This part carries the servo motor of a robot's elbow in its cast housing and closes the reducer's grease room.

Datum: reducer seat, z 0; the motor lies toward +z (mm).

- Housing: seat at z 32 with eight M8 threads on Ø184; below it a Ø140 H7 bore down to z 20, just over the reducer's back at z 18; above it a Ø220 bore to the mouth at z 85, which is faced to Ø234.
- Motor: 8 kg; face at z 50, pilot Ø130 × 6, four M10 screws on Ø165, frame 142 square; 7.2 N m rated.
- On its shaft runs a gear with a Ø40 sleeve, which must be concentric with the bore.
- Grease stays below; the gap round the part is shielded from splash and swarf.
- 300 a year.

Motor, gear and reducer must share one axis, so the seats that set it are turned together, from 6061-T6.

The floor is 18 mm thick and fills the space from the housing's seat at z 32 to the motor's face at z 50. That also gives the M10 screws full thread. Below it a Ø140 spigot, 9 mm long with 0.03 mm of play, centres the plate; a groove holds a 3 mm O-ring. Above, a 7 mm deep recess takes the motor's pilot. Under that, a 62 mm bore holds a 40 × 62 × 7 lip seal for the gear's sleeve.

A 6 mm wall rises round the motor, Ø218 in the Ø220 bore. Its Ø232 lip covers the gap at the mouth. The lip stands 1 mm off the housing, so that the plate seats only on its floor.

The part in build123d (millimetres):

```python
"""Elbow motor plate. z = 0 is the reducer's seat, but the motor lies toward -z, the other way up from the brief.
Only J3_SEAT_Z and BARREL_Z are heights in the housing's own frame, where the motor lies toward +z."""

import math
from build123d import *

LEAD = 0.5  # lead-in chamfer of bores and spigots
SLIP = 0.03  # clearance of a spigot in its H7 bore
CLEAR = {3: 3.4, 4: 4.5, 5: 5.5, 6: 6.6, 8: 9, 10: 11, 12: 13.5}


def circle_of(pcd, count, start=0.0, x=0.0, y=0.0):
    turns = [math.radians(start + 360 * k / count) for k in range(count)]
    return [(x + pcd / 2 * math.cos(t), y + pcd / 2 * math.sin(t)) for t in turns]


def corners_of(width, height, x=0.0, y=0.0):
    return [(x + i * width / 2, y + j * height / 2) for i, j in ((1, 1), (-1, 1), (-1, -1), (1, -1))]


def level(z, up=1):
    """A face at height z that looks up or down. Seen from below, y runs the other way."""
    return Plane((0, 0, z), (1, 0, 0), (0, 0, up))


class LargeMotor:
    """The elbow's AC servo. z = 0 is its flange's face, the shaft looks up, the sockets toward +x."""
    frame, flange, flute, brake, cap_d, cap = 142, 14, 23, 48, 96, 34
    pilot, pilot_h, screw, bolts = 130, 6, 10, circle_of(165, 4, 45)
    shaft, shaft_l, key, key_z, rotor = 24, 50, (8, 7, 32), 30, 72


MOTOR_GAP = 50  # from a large motor's face to its reducer's seat
INPUT_D = 40
INPUT_SEAL = (INPUT_D, 62, 7)
J3_SEAT_Z = -55
BARREL_Z = (-116, 30)
CUP_D, CUP_WALL, CUP_FLOOR, CUP_LIP = 218, 6, 18, (232, 8)  # this plate's outside, wall and floor, and its lip's diameter and height
CUP_SPIGOT = (140, 9)
CUP_SCREWS = [p for a in (-22.5, 22.5) for p in circle_of(184, 4, a)]
DOWN = (Align.CENTER, Align.CENTER, Align.MAX)
CUT = Mode.SUBTRACT


def outline(points, plane=Plane.XY):
    """A closed outline through (u, v) or (u, v, corner radius)."""
    area = sum(a[0] * b[1] - a[1] * b[0] for a, b in zip(points, [*points[1:], points[0]]))
    with BuildSketch(plane) as sketch:
        Polygon(*[p[:2] for p in (points if area > 0 else points[::-1])], align=None)
        for p in points:
            if len(p) > 2:
                fillet(sketch.vertices().sort_by_distance((*p[:2], 0))[0], p[2])
    return sketch.sketch


def half_section(points):
    return outline(points, Plane.XZ)


def holes(plane, points, d, depth):
    with Locations(plane), Locations(*points):
        Cylinder(d / 2, depth, align=DOWN, mode=CUT)


def turned(outside, bore):
    return half_section([*outside, *bore[::-1]])


def rise(r, z, way=1):
    """The lead-in at the start (1) or the end (-1) of a diameter."""
    return [(r - LEAD, z), (r, z + way * LEAD)][::way]


def mouth(r, z, way=1):
    """The same for a bore."""
    return [(r + LEAD, z), (r, z + way * LEAD)][::way]


def spigot(d, play=SLIP):
    return (d - play) / 2


def motor_seat(end):
    """Pilot of a large motor, seat of the input gear's seal, and the way for its sleeve"""
    floor = LargeMotor.pilot_h + 1 - MOTOR_GAP
    step = floor + INPUT_SEAL[2] + 0.5
    return [*mouth(LargeMotor.pilot / 2, -MOTOR_GAP), (LargeMotor.pilot / 2, floor), *mouth(INPUT_SEAL[1] / 2, floor), (INPUT_SEAL[1] / 2, step), (INPUT_D / 2 + 4, step), (INPUT_D / 2 + 4, end)]


CUP_TOP, CUP_UNDER = J3_SEAT_Z - BARREL_Z[1] - 1 - CUP_LIP[1], CUP_FLOOR - MOTOR_GAP
CUP_GROOVE = (CUP_UNDER + 3, 3.7, 2.4)  # start, width and depth, for a cord of 3
CUP_SHAPE = (
    [*rise(CUP_LIP[0] / 2, CUP_TOP), (CUP_LIP[0] / 2, CUP_TOP + CUP_LIP[1]), (CUP_D / 2, CUP_TOP + CUP_LIP[1]), *rise(CUP_D / 2, CUP_UNDER, -1),
     (spigot(CUP_SPIGOT[0]), CUP_UNDER), *rise(spigot(CUP_SPIGOT[0]), CUP_UNDER + CUP_SPIGOT[1], -1)],
    [(CUP_D / 2 - CUP_WALL + 3, CUP_TOP), (CUP_D / 2 - CUP_WALL, CUP_TOP + 3), (CUP_D / 2 - CUP_WALL, -MOTOR_GAP), *motor_seat(CUP_UNDER + CUP_SPIGOT[1])],
)

z, width, depth = CUP_GROOVE
with BuildPart() as cup:
    revolve(turned(*CUP_SHAPE), Axis.Z)
    revolve(half_section(corners_of(2 * depth, width, CUP_SPIGOT[0] / 2, z + width / 2)), Axis.Z, mode=CUT)
    holes(level(-MOTOR_GAP, -1), LargeMotor.bolts, LargeMotor.screw, CUP_FLOOR)
    holes(level(-MOTOR_GAP, -1), CUP_SCREWS, CLEAR[8], CUP_FLOOR)

result = cup.part
```
